Owners lift a hatch on a robot vacuum's bin to reach the filters, and this seal keeps dust in and outside air out, against a suction of 3 kPa while cleaning and up to 30 kPa while a dock empties the bin. Taking the middle of the opening as datum, the bin's walls stand 80 × 92 mm apart, with 1.6 mm corners on the left and square ones on the right; the hatch has a lip of 78 × 90 mm with 1 mm corners, 3 mm deep, that enters between them; the seal is glued round this lip. The bin gets dusty and is rinsed with water, the hatch has no catch, so the seal must hold it shut, yet it must still lift by hand, and 60,000 seals are needed a year.

Between lip and walls there is 1 mm all round. A solid band 1.3 mm thick would fill it with 23 % of squeeze: enough to seal despite moulding tolerances, but too much for a hand. Solid EPDM of 50 Shore A, with a modulus of about 2.5 MPa, would press on 344 × 2.8 mm of wall with some 550 N, so at a friction of 0.5 the hatch would take about 280 N to pull; if the walls bowed instead, the squeeze would be lost.

The seal is therefore a foot 0.8 mm high and 0.9 mm thick round the lip's lower edge, with a flap 0.4 mm thick that rises 1.7 mm from it and flares to 80.6 × 92.6 mm. The flap bends under about 1 N in all, and the suction presses it on the walls.

With only 0.5 N of friction, the flap can't hold the hatch shut while the bin is carried, as the filter's foam pushes the hatch up. The foot therefore also has four pads, one in the middle of each side, 18 mm long. They thicken from 1 mm at their lower edge, which leads them in past the bin's rim, to 1.3 mm at the top. Squeezed 13 % on average, they press on 4 × 18 × 0.8 mm of wall with some 19 N, so the hatch holds until a hand pulls with about 10 N.

EPDM withstands water and keeps its spring when left squeezed for years. The ring is pressed in a mould rather than cut from cord, so it has no joint that could leak. It is soft enough to strip from the mould, though its pads stand out 0.4 mm under the flap.

Inside it matches the lip, 78 × 90 mm with 1 mm corners. Outside it measures 80.6 × 92.6 mm. At the flap's edge its corners follow the bin's: 1.9 mm on the left and 0.5 mm on the right, where a rounder seal would leave a gap in the square corners.

It is 2.5 mm high, so the 3 mm lip backs the foot and its pads, and the flap ends clear of the hatch.

CAD program (build123d, mm):

```python
"""Hatch seal. A foot round the hatch's lip, with a flap that bends on the bin's walls, and four pads that hold the hatch shut.

X is the robot's forward direction, Y its left. The origin is the robot's middle: that of the opening lies at (-72, 27). The seal's lower face is on z = 0."""

from build123d import *

DRAFT = 0.6
BIN_X = -30
BIN_Y = 75
BIN_WALL = 2
RECESS_Y = 19
HATCH_X = -112
BIN_CORNER = 3.6
FOOT_TOP = 0.8
FLAP_TOP = 2.5
FLARE = 13.24  # degrees, by which the flap leans out 0.4 on its way up
PAD = 18  # long
LEAD_IN = 20  # degrees, by which the pads narrow downward


def rect(x0, x1, y0, y1, r=0):
    with BuildSketch() as sketch:
        with Locations(((x0 + x1) / 2, (y0 + y1) / 2)):
            Rectangle(abs(x1 - x0), abs(y1 - y0))
        if r:
            fillet(sketch.vertices(), r)
    return sketch.sketch


def solids(sketch, start, end, along="Z", draft=DRAFT):
    """The sketch, full size at start, narrowing by the draft toward end. Along X it is drawn as (y, z), along Y as (x, z)."""
    plane, way = {"Z": (Plane.XY, 1), "X": (Plane.YZ, 1), "Y": (Plane.XZ, -1)}[along]
    bodies = []
    for face in sketch.faces():
        body = Solid.extrude(face, (0, 0, abs(end - start)))
        if draft:
            body = body.draft(body.faces().sort_by(Axis.Z)[1:-1], Plane.XY, draft)
        bodies.append(plane.offset(way * start) * (body if way * (end - start) > 0 else body.mirror(Plane.XY)))
    return bodies


def rise(sketch, start, end, mode=Mode.ADD, along="Z", draft=DRAFT):
    """A drafted extrusion: a wall or boss from its root to its tip, or a pocket from its mouth to its floor."""
    add(solids(sketch, start, end, along, draft), mode=mode)


def straight(sketch, start, end, mode=Mode.ADD, along="Z"):
    rise(sketch, start, end, mode, along, 0)


def hatch_opening(inset, r=0):
    return rect(HATCH_X + inset, BIN_X - BIN_WALL - inset, -RECESS_Y + inset, BIN_Y - BIN_WALL - inset, r)


def seal_outline(inset):
    """So far inside the opening. Its corners follow the bin's: rounded on the left, all but square on the right."""
    with BuildSketch() as sketch:
        add(hatch_opening(inset))
        fillet(sketch.vertices().group_by(Axis.Y)[-1], BIN_CORNER - BIN_WALL - inset)
        fillet(sketch.vertices().group_by(Axis.Y)[0], 0.1)
    return sketch.sketch


middle_x, middle_y = (HATCH_X + BIN_X - BIN_WALL) / 2, (BIN_Y - BIN_WALL - RECESS_Y) / 2

with BuildPart() as seal:
    straight(seal_outline(0.1), 0, FOOT_TOP)
    # Two bars across the opening, of which the lip's hole leaves a pad in the middle of each side
    rise(rect(middle_x - PAD / 2, middle_x + PAD / 2, -RECESS_Y - 0.3, BIN_Y - BIN_WALL + 0.3), FOOT_TOP, 0, draft=LEAD_IN)
    rise(rect(HATCH_X - 0.3, BIN_X - BIN_WALL + 0.3, middle_y - PAD / 2, middle_y + PAD / 2), FOOT_TOP, 0, draft=LEAD_IN)
    # The flap flares upward, so that the outside air presses it on the walls
    rise(seal_outline(0.1), FOOT_TOP, FLAP_TOP, draft=-FLARE)
    rise(seal_outline(0.5), FOOT_TOP, FLAP_TOP, Mode.SUBTRACT, draft=-FLARE)
    straight(hatch_opening(1, 1), 0, FOOT_TOP, Mode.SUBTRACT)

result = seal.part
```
